A carbon propeller is bolted straight to its motor on our multicopter, and your part goes under the screw heads to clamp it.

The propeller's hub is 14 mm thick and 58 mm wide, with a 15 mm bore. Six M6 x 30 cap screws on a 40 mm circle pass through it into the motor, where the threads are 14 mm deep. A spigot on the motor fills the first 10 mm of the bore. Your part should centre itself in what is left.

The motor gives up to 48 N m, and the propeller pulls up to 560 N away from it. It turns at up to 3,200 rpm, so balance matters. Rain, dust and frequent propeller changes are to be expected. With eight on each craft, we need 800 a year.

Torque should pass by friction, not by screws bearing on carbon. At the 20 mm screw radius, 48 N m is 2.4 kN. With a friction of 0.15 that needs 16 kN of clamping, or 2.7 kN a screw, which an M6 gives easily.

Loose washers would dent the laminate. One disc of 58 mm, the hub's full width, spreads 16 kN over about 2,260 mm², or 7 MPa. It is 5 mm thick, so the screws still enter the motor by 11 mm of its 14.

A 14.9 mm spigot centres the disc in the bore. It is 3 mm long and stops 1 mm short of the motor's spigot, so the disc always seats on the carbon.

Turning makes the disc and spigot in one chucking, which keeps them concentric for balance. The six 6.6 mm holes are drilled in a jig. I use 6061-T6, anodised, with the outer edge chamfered by 1 mm for the hands that change propellers.

CAD program (CadQuery, mm):

```python
"""Propeller plate."""

import cadquery as cq

M6_HOLE = 6.6
PROP_BORE = 15
PROP_CIRCLE = 40
PROP_PLATE_D, PROP_PLATE_T, PROP_PILOT, PILOT_PLAY = 58, 5, 3, 0.1
BREAK = 0.5

PLATE_PILOT_D = PROP_BORE - PILOT_PLAY

plate = (
    cq.Workplane("XY")
    .circle(PROP_PLATE_D / 2)
    .extrude(PROP_PLATE_T)
    .faces(">Z")
    .edges()
    .chamfer(2 * BREAK)
)
pilot = (
    cq.Workplane("XY")
    .circle(PLATE_PILOT_D / 2)
    .extrude(-PROP_PILOT)
    .faces("<Z")
    .edges()
    .chamfer(BREAK)
)
screws = (
    cq.Workplane("XY")
    .polarArray(PROP_CIRCLE / 2, 0, 360, 6)
    .circle(M6_HOLE / 2)
    .extrude(PROP_PLATE_T)
)

result = plate.union(pilot).cut(screws)
```
